A 25 kg spraying drone stands on two of these, one on each side. Datum: the ground, midway between the two sockets that hold the piece; x points outward from the machine's centreline.

- The sockets are upright clamps for a 20 mm diameter, at x 142 and y ±200.5. They grip from z 367 down to z 339.
- Two rubber pads, each 50 mm long, clip onto a straight, level run of the same diameter at about y ±172. They hold its centre at z 13.
- The two sides must stand at least 400 mm apart on the ground, so that the machine doesn't tip on a slope.
- At z 148 a clamp 38 mm long grips the front leg, which must be straight there.

A 3 g landing puts up to 208 N on one leg. Mud, chemicals and rinsing are daily. Make 6,000 a year; weight matters.

Both sockets and both pads ask for 20 mm, so one tube can be leg, skid and leg without a joint. I bend it over a mandrel from 6061-T4 tube with a 1.2 mm wall, then age it to T6 and anodise it. Bent in T6, it would crack at a radius of only twice its diameter.

The tube leaves each socket upright and bends at z 314, below the clamp. The legs then spread 77 mm outward, for a track of 438 mm, and 90 mm fore and aft. All bends have a 40 mm radius, twice the diameter, so one set of tools makes them. Between the lower bends about 475 mm stays straight, enough for both pads, and the front leg is straight at its clamp.

In a level landing the load enters at the middle of a pad, 77 mm outward and 29 mm along from the socket, so 82 mm away: 208 N x 82 mm = 17.1 N m. The section modulus is 314 mm³, so the stress is 54 MPa. That leaves a reserve for landings on two legs.

The part in build123d (millimetres):

```python
"""Landing hoop."""

import math
from build123d import *

ARM_Z = 388
STUB = 40
DECK_T = 1.2
BAY_FLOOR = ARM_Z - STUB / 2
BELLY = BAY_FLOOR - DECK_T
LEG_D, LEG_WALL, LEG_BEND = 20, 1.2, 40
LEG_X, LEG_Y, KNEE_Z, TRACK_HALF, LEG_RAKE, SKID_Z = 142, (-222, 179), 314, 219, 90, 13
HOOP_HALF = (LEG_Y[1] - LEG_Y[0]) / 2
HOOP_LEG = [(LEG_X, HOOP_HALF, BELLY), (LEG_X, HOOP_HALF, KNEE_Z), (TRACK_HALF, HOOP_HALF + LEG_RAKE, SKID_Z)]
HOOP_PATH = [(x, -y, z) for x, y, z in HOOP_LEG] + HOOP_LEG[::-1]
path = HOOP_PATH
radius = LEG_BEND
d = LEG_D
wall = LEG_WALL

with BuildPart() as tube:
    with BuildLine() as centre:
        start = Vector(path[0])
        for before, corner, after in zip(*(map(Vector, path[k:]) for k in range(3))):
            into, out = (corner - before).normalized(), (after - corner).normalized()
            tangent = radius * math.tan(math.radians(into.get_angle(out)) / 2)
            Line(start, corner - into * tangent)
            start = corner + out * tangent
            TangentArc(corner - into * tangent, start, tangent=into)
        Line(start, path[-1])
    with BuildSketch(Plane(path[0], z_dir=Vector(path[1]) - Vector(path[0]))):
        Circle(d / 2)
        Circle(d / 2 - wall, mode=Mode.SUBTRACT)
    sweep(path=centre.wire())

result = tube.part
```
